- Holds one motor of a quadcopter out from its body. Four a craft, 4,000 a year; one shape for all corners is wanted.
- Datum: a point on the craft's centre line, 10 mm from the craft's centre. The arm runs from it at 45°; u along, v across.
- Motor axis at u = 113.1 mm. M3 screws on a 16 × 19 mm cross, at 45° to the arm; the shaft's end and its 7 mm retainer reach below the motor.
- The root lies between two flat plates, whose edge crosses the arm at u = 29. From the upper plate two barrels, 4.2 mm in diameter, reach 3 mm down at u = 14.3, v = ±3.5.
- Three more arms meet it along the craft's two centre lines.
- A tie's head, 3.6 × 4 mm, hangs between the plates, 14 mm along the craft's centre line from its centre and 4 mm to one side.
- A speed controller, 31.4 × 13 mm, is bonded on at u = 62 and sheds about 4 W into the arm.
- Load: 11.2 N upward at the motor, and crashes.

A flat arm can be turned over, so one laser-cut shape serves both hands. I choose 4 mm 7075-T6, which also spreads the controller's heat.

The bar is 14 mm wide, to carry the 13 mm board. Between the plates the root widens. At the two 4.3 mm holes 14.6 mm of metal is left, a modulus of 39 mm³. Thrust gives 11.2 × 99 / 39 = 28 MPa there; crashes use the rest, up to about 190 N at the motor.

The root is mitred to both centre lines with 0.05 mm of play, so its heel butts on the next arm and helps the barrels to stop it from swinging. A 4.5 mm notch clears the tie's head. Every arm has it, though only one needs it.

The motor end swells to a 24 mm kite round the screws. Four slots, 3.5 mm wide, span radii of 8 to 9.5 mm, so the 16 × 19 cross fits whichever face is up. An 8 mm hole clears the shaft's retainer.

CAD program (OpenSCAD, mm):

```openscad
// Arm. One arm serves all four corners, turned over for the other hand. The barrels of its two nuts dowel it.

$fn = 96;
eps = 0.01;

M3_CUT = 3.5;
BARREL_CLEAR = 4.3;
ARM_T = 4;
CORNER_R = 1.1;
MOTOR_X = 90;
MOTOR_Y = 80;
ARM_ROOT_X = MOTOR_X - MOTOR_Y;
ARM_L = MOTOR_Y * sqrt(2);
ARM_W = 14;
ARM_GAP = 0.1;
ARM_SHOULDER = [[22, ARM_W / 2], [18, 9]];
ARM_HEEL_X = 31;
ARM_WAIST = 27;
ARM_NOTCH_W = 4.5;  // takes the head of the capacitor's tie
ARM_NOTCH_Y = 8;
ARM_TIP = [[-13, ARM_W / 2], [-8.4, 10.2], [0.3, 12], [8.4, 10.1], [12.6, 7.4], [14.4, 4.6]];  // about the motor's axis
ARM_BOLT_AT = 14.3;
ARM_BOLT_PITCH = 7;
MOTOR_CROSS = [16, 19];  // the standard 16 x 19 motor mount, M3
CLIP_HOLE = 8;
TIE_X = -14;

// x along the arm from its root, y to its left.
function to_arm(p) = [
    (p[0] - ARM_ROOT_X + p[1]) / sqrt(2),
    (p[1] - p[0] + ARM_ROOT_X) / sqrt(2)
];

gap = ARM_GAP / 2;
notch = [for (side = [-1, 1]) -TIE_X + side * ARM_NOTCH_W / 2];
mitre = [
    [gap, gap + ARM_SHOULDER[1][1] * sqrt(2) - ARM_ROOT_X], [gap, gap],
    [notch[0], gap], [notch[0], ARM_NOTCH_Y], [notch[1], ARM_NOTCH_Y], [notch[1], gap], [ARM_HEEL_X, gap]
];  // in the craft's own axes
root = [for (p = mitre) to_arm(p)];

module round_corners(r) {
    offset(r = -r) offset(delta = r)      // inner corners
        offset(r = r) offset(delta = -r)  // outer corners
            children();
}

module outline() {
    round_corners(CORNER_R)
        polygon(concat(
            root,
            [[ARM_WAIST, -ARM_W / 2]],
            [for (p = ARM_TIP) [ARM_L + p[0], -p[1]]],
            [for (i = [len(ARM_TIP) - 1 : -1 : 0]) [ARM_L + ARM_TIP[i][0], ARM_TIP[i][1]]],
            ARM_SHOULDER
        ));
}

module motor_mount() {
    circle(d = CLIP_HOLE);
    for (a = [45 : 90 : 315])
        rotate(a)
            hull()
                for (cross = MOTOR_CROSS)
                    translate([cross / 2, 0])
                        circle(d = M3_CUT);
}

difference() {
    linear_extrude(ARM_T)
        difference() {
            outline();
            translate([ARM_L, 0])
                motor_mount();
        }
    for (v = [-1, 1])
        translate([ARM_BOLT_AT, v * ARM_BOLT_PITCH / 2, -eps])
            cylinder(d = BARREL_CLEAR, h = ARM_T + 2 * eps);
}
```
